- Job: the central frame of a micro servo. It holds motor, position sensor and gear shafts, and joins two covers. 200,000 a year.
- Datum: middle of the lower seam, x along the body, z up. The upper seam is at z 9.4.
- Motor, from below at x -6.4: can 10 across, flats 8 apart in x, 10 long, front face at z 8.5, front bush 3.0 x 0.8. Stall torque 1.2 mN m.
- Sensor, from below at x 5.2: 9 square, top at z 6.6, pilot 2.6 x 0.5, 1.4 shaft; two 1.5 wide hooks at y ±4.2 catch at z 7.5.
- Gear pin 1.2 at x -1.3, foot at z 5.6, side load up to 10 N.
- Gears bear at z 8.65 on the pin (3.16 across there) and at 8.55 on the sensor shaft (10.68 across).
- Top cover: 22.8 x 12.0 outside, 20.8 x 10.0 inside. Bottom cover: lips 0.4 thick, 0.6 high round a 21.0 x 10.2 room.
- 1.0 screws pass at (±10.25, ±4.85).
- Lead: three 0.9 wires, side by side, leave at the +x end just under the lower seam, through a notch 2.85 wide in the bottom cover and its lip. This piece closes the notch from above.
- Chassis opening 23.3 x 12.4. Greased inside.

Motor and sensor enter from below and gears from above, so I put a 0.9 mm deck between them and core the piece from both sides, with 0.5° of draft. It is moulded in PA6, which fills thin sections and stands grease.

The 10.68 mm wheel runs in a well in the deck, which leaves about 0.5 mm of wall beside it.

A close pocket round the motor would need exact walls. I leave 0.05 to 0.2 mm round the can and let six crush ribs, 6 mm long, bite 0.04 mm each. Four more keep the sensor from turning, and its hooks catch on ledges under the well's floor.

The bores that set the gear centres are close. The pin gets a 1.18 mm blind socket, 2.85 mm deep below its lead-in, in a boss on a cross wall. The motor bush is pressed in by 0.02 mm, and the sensor shaft has 0.04 mm of play.

Lips 0.7 mm high locate the top cover, and a rebate takes the lower lips.

CAD program (build123d, mm):

```python
"""Middle case. Origin in the middle of the lower seam."""

import math
from collections import namedtuple
from build123d import *

output_x = 5.2
gear_centres = 6.5
motor_centres = 5.1
pin_x = output_x - gear_centres
motor_x = pin_x - motor_centres
body_l, body_w, corner_r = 22.8, 12.0, 0.5  # at the upper seam
bottom_h = 3.6
middle_h = 9.4
cover_h = 5.5
lower_seam = bottom_h
upper_seam = lower_seam + middle_h
case_draft = 0.5
slope = math.tan(math.radians(case_draft))
flare = middle_h * slope  # of the middle case, down to its foot
seam_break = 0.1
inside_r = 0.3
wall = 1.0
deck_t = 0.9
floor_t = 0.8
room_l, room_w, room_r = 21.0, 10.2, 0.4  # at the lower seam
gear_room_l, gear_room_w = body_l - 2 * wall, body_w - 2 * wall
play = 0.15  # room round what must not rub or bottom
lead_in, bore_lead_in = 0.2, 0.1
fit = 0.05  # the lips, and other pieces that are only placed
running_fit = 0.04
grip = 0.02  # the gear pin and the motor's bush, pressed into the deck
crush = 0.04  # of each rib
waist_r = 1.2
deck_z = upper_seam - deck_t  # underside of the gear deck, over the motor
lip_t, lip_h, lip_lead_in = 0.8, 0.7, 0.15
end_lip_l, side_lip_x, side_lip_l, corner_lip_x, corner_lip_y = 5.0, -6.3, 4.0, 8.4, 2.9
lap_t, lap_h, lap_l, lap_w, lap_play = 0.4, 0.6, 16.0, 5.6, 0.1
cross_wall_h, socket_boss_d, pin_seat_d, shaft_boss_d, pot_seat_d = 7.0, 2.8, 2.0, 3.8, 4.2
motor_play = 0.1  # round the can, between the ribs
motor_rib_y, motor_rib_r, motor_rib_l = 2.0, 0.35, 6.0
pot_rib_x, pot_rib_r, pot_rib_l, rib_lead_l = 2.2, 0.6, 3.8, 0.8
screw_x, screw_y = 10.25, 4.85
screw_hole_d = 1.2
screw_boss_r = 1.05
pin_d = 1.2
pin_z = 9.2
Teeth = namedtuple("Teeth", "count module pressure_angle shift tip_d form_d")
pinion_1, wheel_2 = Teeth(13, 0.2, 20, 0.3, 3.16, 2.38), Teeth(52, 0.2, 20, -0.3, 10.68, 9.92)
hub_h = 0.1
wheel_gap = 0.25
wheel_2_z = deck_z + play
well_z = wheel_2_z - wheel_gap
well_under_z = well_z - deck_t
motor_d = 10.0
motor_flats = 8.0
cross_wall_x = motor_x + motor_flats / 2 + fit
motor_boss_d = 3.0
pot_w = 9.0
pot_h = 3.5
pot_z = well_under_z - deck_t - pot_h
pot_boss_d, pot_boss_h = 2.6, 0.5
pot_shaft_d = 1.4
hook_y = 4.2
hook_t = 0.5
hook_w = 1.5
hook_barb = 0.35
hook_gap = 0.5
ledge_z = well_under_z - fit
wire_d = 0.9
notch_w = 3 * wire_d + play
screw_places = [(sx * screw_x, sy * screw_y) for sx in (-1, 1) for sy in (-1, 1)]
on_base, hanging = (Align.CENTER, Align.CENTER, Align.MIN), (Align.CENTER, Align.CENTER, Align.MAX)


def tip_r(teeth):
    return teeth.tip_d / 2


def keyhole(big_r, small_r, z):
    """The well's plan: a lobe round the potentiometer's shaft and one round the gear pin."""
    with BuildSketch(Plane.XY.offset(z)) as outline:
        with Locations((output_x, 0)):
            Circle(big_r)
        with Locations((output_x - gear_centres / 2, 0)):
            SlotCenterToCenter(gear_centres, 2 * small_r)
        fillet(outline.vertices().filter_by_position(Axis.X, pin_x + fit, output_x - fit), waist_r)
    return outline.sketch


def room_outline(z, length=room_l, width=room_w, scallops=(), inset=0.0):
    """The inside of the case, with a screw column in each corner, and scalloped round the wheels given as (x, teeth)."""
    with BuildSketch(Plane.XY.offset(z)) as outline:
        Rectangle(length - 2 * inset, width - 2 * inset)
        with Locations(*screw_places):
            Circle(screw_boss_r + inset, mode=Mode.SUBTRACT)
        for x, teeth in scallops:
            with Locations((x, 0)):
                Circle(tip_r(teeth) + play + cover_h * slope / 2)
        fillet(outline.vertices(), room_r)
    return outline.sketch


def drafted(outline, height, top_r):
    """An upward extrusion whose sides lean in by the case's draft, rounded at its top."""
    with BuildPart() as prism:
        extrude(outline, height)
        draft(prism.faces().filter_by(Axis.Z, reverse=True), Plane.XY.offset(outline.center().Z), case_draft)
        fillet(prism.faces().sort_by(Axis.Z)[-1].edges(), top_r)
    return prism.part


def lap_outline(z, room=0.0):
    """The four lips by which the bottom cover laps into the middle case, between the screw columns."""
    with BuildSketch(Plane.XY.offset(z)) as outline:
        Rectangle(lap_l + 2 * room, room_w + 2 * (lap_t + room))
        Rectangle(room_l + 2 * (lap_t + room), lap_w + 2 * room)
    return outline.sketch


def crush_rib(r, length):
    """A round rib that hangs from z = 0: straight where it grips, and pointed at its lower end."""
    with BuildPart() as rib:
        Cylinder(r, length, align=hanging)
        with Locations((0, 0, -length)):
            Cone(r / 3, r, rib_lead_l, align=hanging)
    return rib.part


def motor_section(z, inset=0.0):
    with BuildSketch(Plane.XY.offset(z)) as outline:
        Circle(motor_d / 2 - inset)
        Rectangle(motor_flats - 2 * inset, 2 * motor_d, mode=Mode.INTERSECT)
    return outline.sketch


under, well, well_under = deck_z - lower_seam, well_z - lower_seam, well_under_z - lower_seam
pot_top = pot_z + pot_h - lower_seam
with BuildPart() as case:
    with BuildSketch():
        RectangleRounded(body_l + 2 * flare, body_w + 2 * flare, corner_r + flare)
    extrude(amount=middle_h, taper=case_draft)
    chamfer(case.faces().filter_by(Axis.Z).edges(), seam_break)
    # Room for motor and potentiometer, with the rebate for the bottom cover
    add(drafted(room_outline(0), well_under, inside_r), mode=Mode.SUBTRACT)
    with BuildSketch(mode=Mode.PRIVATE) as pocket:
        add(Pos(motor_x, 0) * motor_section(0, -motor_play - flare))
        fillet(pocket.vertices(), room_r)
    add(drafted(pocket.sketch, under, inside_r), mode=Mode.SUBTRACT)
    extrude(lap_outline(0, lap_play), lap_h + play, mode=Mode.SUBTRACT)
    # Jaw that closes the lead's notch
    with Locations((room_l / 2, 0)):
        Box(lap_t + lap_play, notch_w - 2 * lap_play, lap_h + play, align=(Align.MIN, Align.CENTER, Align.MIN))
    # Cross wall beside the motor's flat, and the boss of the gear pin
    with BuildSketch(Plane.XY.offset(well).reverse()):
        with Locations((cross_wall_x + wall / 2, 0)):
            Rectangle(wall, room_w + wall)
    extrude(amount=cross_wall_h, taper=case_draft)
    with BuildSketch(Plane.XY.offset(well).reverse()):
        with Locations((pin_x, 0)):
            Circle(socket_boss_d / 2)
        split(bisect_by=Plane.YZ.offset(cross_wall_x + wall / 2))
    extrude(amount=well_z - pin_z + floor_t)
    # Six crush ribs that grip the motor's can, two on each flat and one on each round side
    with Locations((motor_x, 0, under)):
        with GridLocations(motor_flats + 2 * (motor_rib_r - crush), 2 * motor_rib_y, 2, 2):
            add(crush_rib(motor_rib_r, motor_rib_l))
        with GridLocations(0, motor_d + 2 * (motor_rib_r - crush), 1, 2):
            add(crush_rib(motor_rib_r, motor_rib_l))
    # Seat of the potentiometer, and four crush ribs that keep its body from turning
    with Locations((output_x, 0, well_under)):
        Cylinder(pot_seat_d / 2, deck_t, align=hanging)
        Box(hook_w + 2 * wall, room_w + wall, deck_t, align=hanging)
        with GridLocations(2 * pot_rib_x, pot_w + 2 * (pot_rib_r - crush), 2, 2):
            add(crush_rib(pot_rib_r, pot_rib_l))
    # Lips that locate the top cover
    with BuildSketch(Plane.XY.offset(middle_h)):
        with Locations((corner_lip_x + body_l / 2, 0)), GridLocations(0, 2 * corner_lip_y + body_w, 1, 2):
            Rectangle(body_l, body_w)
        add(room_outline(0, gear_room_l, gear_room_w, inset=fit / 2), mode=Mode.INTERSECT)
        with Locations(((fit + lip_t - gear_room_l) / 2, 0)):
            Rectangle(lip_t, end_lip_l)
        with Locations((side_lip_x, 0)), GridLocations(0, gear_room_w - lip_t - fit, 1, 2):
            Rectangle(side_lip_l, lip_t)
    extrude(amount=lip_h)
    chamfer(case.edges().group_by(Axis.Z)[-1], lip_lead_in)
    # Well for the second wheel and the first gear's pinion, which overhangs the motor's can through a window
    pinion_room_r = tip_r(pinion_1) + wheel_gap
    extrude(keyhole(tip_r(wheel_2) + play, pinion_room_r, well), middle_h, mode=Mode.SUBTRACT)
    with BuildSketch(Plane.XY.offset(well).reverse()):
        with Locations((pin_x, 0)):
            Circle(pinion_room_r)
        split(bisect_by=Plane.YZ.offset(cross_wall_x), keep=Keep.BOTTOM)
    extrude(amount=inside_r, mode=Mode.SUBTRACT)
    # Thrust seat and socket of the gear pin
    with Locations((pin_x, 0, wheel_2_z - lower_seam)):
        Cylinder(pin_seat_d / 2, wheel_gap, align=hanging)
        Cylinder((pin_d - grip) / 2, wheel_2_z - pin_z, align=hanging, mode=Mode.SUBTRACT)
        Cone((pin_d - grip) / 2, pin_d / 2 + bore_lead_in, lead_in, align=hanging, mode=Mode.SUBTRACT)
    # Boss that bears the potentiometer's shaft and the second gear
    with Locations((output_x, 0, wheel_2_z - hub_h - lower_seam)):
        Cylinder(shaft_boss_d / 2, wheel_gap - hub_h, align=hanging)
        Cylinder((pot_shaft_d + running_fit) / 2, middle_h, align=hanging, mode=Mode.SUBTRACT)
    # Pilot bores of motor and potentiometer
    for x, z, d, depth in ((motor_x, under, motor_boss_d - grip, deck_t), (output_x, pot_top, pot_boss_d + running_fit, pot_boss_h + play)):
        with Locations((x, 0, z)):
            Cylinder(d / 2, depth, align=on_base, mode=Mode.SUBTRACT)
            Cone(d / 2 + lip_lead_in, d / 2, lip_lead_in, align=on_base, mode=Mode.SUBTRACT)
    # Slots for the potentiometer's hooks, whose barbs lie on ledges under the well's floor
    slot_y = hook_y - hook_t - hook_gap - fit
    for z, reach in ((pot_top, hook_y + fit), (ledge_z - lower_seam, hook_y + hook_barb + play)):
        with Locations((output_x, 0, z)), GridLocations(0, slot_y + reach, 1, 2):
            Box(hook_w + play, reach - slot_y, middle_h, align=on_base, mode=Mode.SUBTRACT)
    # Screw holes, drafted from both ends
    with Locations(*screw_places), Locations((0, 0, middle_h / 2)):
        Cone((screw_hole_d + flare) / 2, screw_hole_d / 2, middle_h / 2, align=hanging, mode=Mode.SUBTRACT)
        Cone(screw_hole_d / 2, (screw_hole_d + flare) / 2, middle_h / 2, align=on_base, mode=Mode.SUBTRACT)

result = case.part
```
